Two steel pushrods, 2 mm thick, run down the inside of a drone's tail boom and need guiding so that they don't bow. The former stands across the boom where its bore is 29.4 mm, and also keeps the two thin half shells round. From the boom's axis, each rod passes 8.8 mm to the side and 6 mm above; it slides lengthwise and shifts sideways by up to 0.9 mm. Rods carry up to 53 N in compression. The next guide is 92 mm ahead, and the rod's rear ball joint is 145 mm behind. A 2.5 mm aerial cable passes 2 mm below the axis. Strips 10 mm wide and 0.7 mm thick line the top and bottom seams. Make 200 a year, as light as practical, since mass here upsets the balance.

Buckling sets the need. Without this guide the rod's free length would be 237 mm, and a 2 mm steel rod of that length buckles at about 27 N, half of the 53 N it may carry. With the guide the longest span is 145 mm and the limit rises to 71 N.

The load on the former itself is small, so a disc of 2 mm birch plywood is enough, laser-cut with all its holes in one pass. At 29 mm across, it leaves a glue gap of 0.2 mm to the shells and holds them round.

The rod holes are 4.2 mm, which gives 1.1 mm of play on every side. That just covers the 0.9 mm shift and the 0.1 mm that the rod's slant adds within the disc's thickness, so the rod never jams; if the disc sits slightly off centre, the slender rod only brushes the wood. About 1.7 mm of wood remains outside each hole. Two shallow notches, 10.4 mm wide, clear the seam strips, and a 4 mm hole passes the cable.

CAD program (build123d, mm):

```python
"""Rear former. It lies in the XY plane with y up; the boom's axis is at x = 0, y = 17."""

import math
from collections import namedtuple
from build123d import *

FIT = 0.18  # glue gap between a shell and what is bonded into it
PLY_MID = 2
STRIP_T = 0.7
BOOM_STRIP = (-716, -956, 10)
Panel = namedtuple("Panel", "span root tip sweep thick camber edge wall hinge")
TAIL = Panel(254, 105, 75, 61, 0.09, 0, 0.7, 0.7, 0.70)
TAIL_X, TAIL_ROOT, DIHEDRAL = -931, 14.8, 33
TAPE_T = 0.2
BOOM_Z, BOOM_WALL = 17, 1.0
BOOM_ROWS = [(-585, 27.2), (-593, 26.6), (-680, 22), (-760, 18.6), (-850, 16), (-930, 14.5)]
TAIL_SERVO_AT = (-665, 11.6, 8.3)
RUDDER_BALL = (8, 12.5)
FORMER_X, GUIDE_D, FORMER_WIRE = (-770, -862), 4.2, (BOOM_Z - 2, 4)  # formers that guide the pushrods; height and size of the antenna cable's hole
Servo = namedtuple("Servo", "long wide high near pitch arm")
SMALL_SERVO = Servo(23, 8, 17, 5, 28.5, 7.5)
ARM_LOW = 2
ARM_T = 1.8
BALL_H = 4.5
HANDS = (1, -1)  # left, right


def between(rows, x):
    """The columns of a table at x, on smooth curves through its rows, which run aft."""
    def slope(k, i):
        j = min(max(k, 1), len(rows) - 2)
        a, b, c = rows[j - 1:j + 2]
        p, q = (b[i] - a[i]) / (b[0] - a[0]), (c[i] - b[i]) / (c[0] - b[0])
        return p + (q - p) * (2 * rows[k][0] - a[0] - b[0]) / (c[0] - a[0])
    k = min(max(sum(r[0] > x for r in rows) - 1, 0), len(rows) - 2)
    h = rows[k + 1][0] - rows[k][0]
    t = (x - rows[k][0]) / h
    return [(1 + 2 * t) * (1 - t) ** 2 * rows[k][i] + t * (1 - t) ** 2 * h * slope(k, i) + t * t * (3 - 2 * t) * rows[k + 1][i] + t * t * (t - 1) * h * slope(k + 1, i) for i in range(1, len(rows[0]))]


def curve(points):
    return Edge.make_spline([Vector(p) for p in points], parameters=list(range(len(points))))


def outline(*runs):
    """A closed wire: a list of points is a smooth curve, one point a corner, and straight lines join them."""
    runs = [[Vector(p) for p in run] if isinstance(run, list) else [Vector(run)] for run in runs]
    edges = []
    for run, following in zip(runs, runs[1:] + runs[:1]):
        if len(run) > 1:
            edges.append(curve(run))
        if (run[-1] - following[0]).length > 1e-6:
            edges.append(Edge.make_line(run[-1], following[0]))
    return Wire(edges)


def point(place, *xyz):
    return (place * Pos(*xyz)).position


def chord(panel, s):
    return panel.root + (panel.tip - panel.root) * s / panel.span


def skin_point(panel, s, f, side, inset=0):
    """x, z at the fraction f of the chord, s from the root, on the upper (1) or lower (-1) skin; NACA four-digit sections."""
    def raw(f):
        half = 5 * panel.thick * (0.2969 * math.sqrt(f) - 0.126 * f - 0.3516 * f ** 2 + 0.2843 * f ** 3 - 0.1036 * f ** 4)
        mean = panel.camber * ((0.8 * f - f * f) / 0.16 if f < 0.4 else (0.2 + 0.8 * f - f * f) / 0.36)
        return Vector(-panel.sweep * s / panel.span - f * chord(panel, s), chord(panel, s) * (mean + side * half) + side * panel.edge * f)
    along = (raw(f + 1e-6) - raw(max(f - 1e-6, 0))).normalized()
    p = raw(f) - Vector(along.Y, -along.X) * side * inset
    return p.X, p.Y


def hinge_point(panel, s, hand=1):
    x, z = skin_point(panel, s, panel.hinge, 1, -TAPE_T / 2)
    return Vector(x, hand * s, z)


def tail_place(hand):
    return Pos(TAIL_X, 0, BOOM_Z) * Rot(hand * DIHEDRAL, 0, 0) * Pos(0, hand * TAIL_ROOT, 0)


def boom_radius(x):
    return between(BOOM_ROWS, x)[0] if x > BOOM_ROWS[-1][0] else BOOM_ROWS[-1][1]


def round_face(x, y, d):
    return Face(Wire.make_circle(d / 2, Plane((x, y, 0), x_dir=(3, 4, 0))))


def tail_balls(hand):
    """The middles of the two balls of a ruddervator's pushrod."""
    x, y, z = TAIL_SERVO_AT
    horn = point(tail_place(hand), hinge_point(TAIL, RUDDER_BALL[0]).X - 1, hand * RUDDER_BALL[0], RUDDER_BALL[1])
    return Vector(x, hand * (y - SMALL_SERVO.arm), z - ARM_LOW - ARM_T - BALL_H), horn


def flat(face, thick, *holes):
    with BuildPart() as plate:
        with BuildSketch():
            add(face)
            for hole in holes:
                add(hole, mode=Mode.SUBTRACT)
        extrude(amount=thick / 2, both=True)
    return plate.part


def patch(x, y, more=0):
    """A rectangle between two x and two y, so much larger all round."""
    (x0, x1), (y0, y1) = (min(x) - more, max(x) + more), (min(y) - more, max(y) + more)
    return Face(outline((x0, y0), (x1, y0), (x1, y1), (x0, y1)))


x = FORMER_X[1]

r, (a, b) = boom_radius(x - PLY_MID / 2) - BOOM_WALL - FIT, tail_balls(1)
rod, (z, wire) = a + (b - a) * ((x - a.X) / (b.X - a.X)), FORMER_WIRE
seat = round_face(0, BOOM_Z, 2 * (r - STRIP_T - FIT))
strips = patch((-BOOM_STRIP[2] / 2, BOOM_STRIP[2] / 2), (BOOM_Z - 30, BOOM_Z + 30), FIT) - seat

result = flat(round_face(0, BOOM_Z, 2 * r), PLY_MID, *strips.faces(), round_face(0, z, wire), *(round_face(hand * rod.Y, rod.Z, GUIDE_D) for hand in HANDS))
```
